- Ties the underside of a T joint in a rover's frame: a lengthwise tube butts against the middle of a cross tube. A second part does the same on top.
- Datum: middle of the cross tube, x along the lengthwise tube. Both tubes are 50 mm wide; the lengthwise one starts at x = 25.
- M6 bolts pass through tubes and both parts at x = 0, y = ±40 and ±80; at x = 48, y = ±12; and at x = 102, y = ±12.
- Hanging tabs pass this level at x = 25, from y = ±102 outward, and beside the lengthwise tube from x = 132.
- Load: up to 4.5 kN of pull along x from weight and wheel thrust, plus 190 N m in the horizontal plane when a rear wheel stalls.
- Indoors, sand and dust. Two a year.

The plate has to carry pull and in-plane twist between two bolt groups, so a flat piece is enough. I cut it from 4 mm 6061-T6 sheet, then tumble and anodise it.

It is 190 mm wide over the cross tube, which takes in the outer bolts at ±80 and stays inside the tabs at ±102. From x = 25 it tapers to the lengthwise tube's own 50 mm at x = 120, short of the next tab at 132.

At the narrow bolt row, x = 102, the plate is 76 mm wide, less two 6.6 mm holes. That leaves about 253 mm², so even the full 4.5 kN gives only 18 MPa. The bolts decide more. Four of them share the pull, 1.1 kN each, and the twist adds 190 / (4 × 0.0295) = 1.6 kN. Even if both pulled the same way, 2.7 kN on 6 × 4 mm is about 115 MPa of bearing pressure, which 6061-T6 takes easily. The corners are rounded to 4 mm.

The part in CadQuery (millimetres):

```python
"""Bottom plate. The middle of the cross tube lies at x = -320 here, and the face at z = 4 meets the tubes."""

import cadquery as cq

FRONT_X = -640
MIDDLE_X = 0
PIVOT_X = (FRONT_X + MIDDLE_X) / 2
CLEAR = {3: 3.4, 4: 4.5, 5: 5.5, 6: 6.6, 8: 9}  # ISO 273 clearance holes
TUBE_W = 50
LOW_PLATE_T = 4
LOW_PLATE_END = -200
PLATE_W = 190
BOLT_Y = (-12, 12)
BOX_BEARERS = (-272, -78)
JOINT_BOLTS = [(PIVOT_X, y) for y in (-80, -40, 40, 80)] + [(-218, y) for y in BOLT_Y]


def along_y(ys, x=0):
    return [(x, y) for y in ys]


SPINE_FROM = PIVOT_X + TUBE_W / 2

half = [(PIVOT_X - TUBE_W / 2, PLATE_W / 2), (SPINE_FROM, PLATE_W / 2), (LOW_PLATE_END, TUBE_W / 2)]

result = (
    cq.Workplane("XY")
    .polyline([(x, -y) for x, y in half] + half[::-1])
    .close()
    .extrude(LOW_PLATE_T)
    .edges("|Z")
    .fillet(4)
    .faces(">Z")
    .workplane(origin=(0, 0, 0))
    .pushPoints(JOINT_BOLTS + along_y(BOLT_Y, BOX_BEARERS[0]))
    .hole(CLEAR[6])
)
```
